Design the output shaft of a pneumatic clamp, with its crank. From the centre plane outward on both sides, it meets thrust washers of 25.2 mm bore at 10.5 mm, plain bushes of 25 mm bore from 11.5 to 21.5 mm, an O-ring up to 23.5 mm and the body's face at 25 mm. Beyond that, clamp arms seat on a 19 mm square with 15 mm of flat; the tips are 90 mm apart. A 13.97 mm pin, 20.4 mm long with 0.5 mm chamfers and 30 mm from the axis, carries a link 12 mm thick, whose sides reach 12 mm from its centre line. The link swings between 65° and 136° from the crank's own line. A stop meets the crank's flank 13 mm from that line. The link pushes with up to 33.3 kN, and either square alone must hold 1,000 N·m from an arm 100 mm long. 1,500 a year.

One square decides the steel: 1,000,000/(0.208 × 19³) = 701 MPa in shear. 42CrMo4 tempered to 54 HRC yields at about 980 MPa in shear. I forge it, because a lever across a 90 mm shaft wastes too much bar, then turn, mill, harden and grind.

Steel this hard dislikes notches. The flats run out in R3 at the body's face, which leaves 17 mm to the tip, and each journal meets the crank in an R0.8 undercut that the thrust washer clears.

The crank is a fork, 20.8 mm wide with a 12.4 mm gap, so the pin is held on both sides of the link. Each cheek is 4.2 mm thick; with 3.5 mm of that bearing between the chamfers, it sees 16.7 kN/(13.97 × 3.5) = 342 MPa. The gap's floor is tilted by 25° to lie parallel to the link at its closest, and stays 13.5 mm from the axis to keep the shaft's core whole. A flat milled on the flank meets the stop. Centres in both tips serve turning and grinding.

The model, in CadQuery:

```python
"""Crank shaft."""

from math import asin, cos, radians, sin, tan
import cadquery as cq

CRANK = 30  # crank radius
PIN_BORE = 13.94
FORK_W, FORK_GAP = 20.8, 12.4  # over the crank's two cheeks, and between them
LEAD = 0.5
HALF = 25
SQUARE, SQUARE_D, SHAFT_L, TIP_EDGE = 19, 24, 90, 0.8  # 19 mm square drive for standard clamp arms
SQUARE_ROOT_R = 3  # the flats run out to the journal in this radius, and an arm's seat begins beyond it
JOURNAL_D, JOURNAL_LEAD, CENTRE_D = 24.97, 1, 4  # with 60 degree centres
UNDERCUT_R, UNDERCUT_W, UNDERCUT_DEPTH, UNDERCUT_SINK = 0.8, 2.5, 0.3, 0.15  # rounds each journal's root, clear of the thrust washer
UNDERCUT_IN, UNDERCUT_OUT = 15, 3  # its slopes in the journal and in the cheek, in degrees
HUB_R, CRANK_EYE_R = 16, 14
FLAT_V, FLAT_END, FLAT_R = -13, -18, 8.5  # flat that meets the closing stop
THROAT, THROAT_TILT, THROAT_R = 13.5, 25, 1  # floor of the crank's fork, parallel to the link at its closest


def turned(*profile):
    """A solid of revolution about Z from (diameter, z) corners."""
    return (
        cq.Workplane("XZ")
        .polyline([(d / 2, z) for d, z in profile])
        .close()
        .revolve(360, (0, 0, 0), (0, 1, 0))
    )


def crank_lever():
    """The lever as forged, from the hub to the pin's eye."""
    lean = asin((HUB_R - CRANK_EYE_R) / CRANK)
    hub, eye = [(u - r * sin(lean), r * cos(lean)) for u, r in ((0, HUB_R), (-CRANK, CRANK_EYE_R))]
    return (
        cq.Workplane("XY")
        .workplane(offset=-FORK_W / 2)
        .moveTo(hub[0], -hub[1])
        .threePointArc((HUB_R, 0), hub)
        .lineTo(*eye)
        .threePointArc((-CRANK - CRANK_EYE_R, 0), (eye[0], -eye[1]))
        .close()
        .extrude(FORK_W)
    )


def stop_flat():
    """What is milled off the lever's flank."""
    x0, x1 = -2 * CRANK, FLAT_END + FLAT_R
    return (
        cq.Workplane("XY")
        .box(x1 - x0, CRANK, FORK_W)
        .edges(">X and >Y")
        .fillet(FLAT_R)
        .translate(((x0 + x1) / 2, FLAT_V - CRANK / 2, 0))
    )


def undercut(beyond):
    """The undercut's corners (diameter, z) from the journal to the cheek; both slopes run on until they stand beyond these faces."""
    floor, cheek = JOURNAL_D - 2 * UNDERCUT_DEPTH, FORK_W / 2
    run_in, run_out = [1 / tan(radians(angle)) for angle in (UNDERCUT_IN, UNDERCUT_OUT)]
    return [(JOURNAL_D + 2 * beyond, cheek + UNDERCUT_W + beyond * run_in), (floor, cheek + UNDERCUT_W - UNDERCUT_DEPTH * run_in),
            (floor, cheek - UNDERCUT_SINK), (floor + 2 * (UNDERCUT_SINK + beyond) * run_out, cheek + beyond)]


shaft = cq.Workplane("XY").cylinder(SHAFT_L, SQUARE_D / 2)
flat = (
    cq.Workplane("XY")
    .box(SQUARE, 2 * SQUARE, 2 * HALF)
    .edges("|Y")
    .fillet(SQUARE_ROOT_R)
    .translate((SQUARE, 0, 2 * HALF))
)
for angle in (0, 90, 180, 270):
    side = flat.rotate((0, 0, 0), (0, 0, 1), angle)
    shaft = shaft.cut(side).cut(side.mirror("XY"))
shaft = shaft.faces("<Z or >Z").edges().chamfer(TIP_EDGE)

journal = turned((0, -HALF), (SQUARE_D, -HALF), (JOURNAL_D, JOURNAL_LEAD - HALF),
                 (JOURNAL_D, HALF - JOURNAL_LEAD), (SQUARE_D, HALF), (0, HALF))
shaft = shaft.union(journal).union(crank_lever())

# metal for the undercut's radius
shaft = shaft.union(cq.Workplane("XY").cylinder(FORK_W + 2 * UNDERCUT_DEPTH, JOURNAL_D / 2 + UNDERCUT_DEPTH))
groove = turned(*undercut(UNDERCUT_DEPTH)).edges("<Z").fillet(UNDERCUT_R)
shaft = shaft.cut(groove).cut(groove.mirror("XY"))

shaft = shaft.cut(stop_flat())

throat = (
    cq.Workplane("XY")
    .box(2 * CRANK, 4 * CRANK, FORK_GAP)
    .edges("|Y")
    .fillet(THROAT_R)
    .translate((-THROAT - CRANK, 0, 0))
    .rotate((0, 0, 0), (0, 0, 1), -THROAT_TILT)
)
shaft = shaft.cut(throat)

shaft = (
    shaft.copyWorkplane(cq.Workplane("XY").workplane(offset=FORK_W / 2))
    .pushPoints([(-CRANK, 0)])
    .cskHole(PIN_BORE, PIN_BORE + 2 * LEAD, 90)
)

centre = turned((0, SHAFT_L / 2), (CENTRE_D, SHAFT_L / 2), (0, SHAFT_L / 2 - CENTRE_D * cos(radians(30))))
result = shaft.cut(centre).cut(centre.mirror("XY"))
```
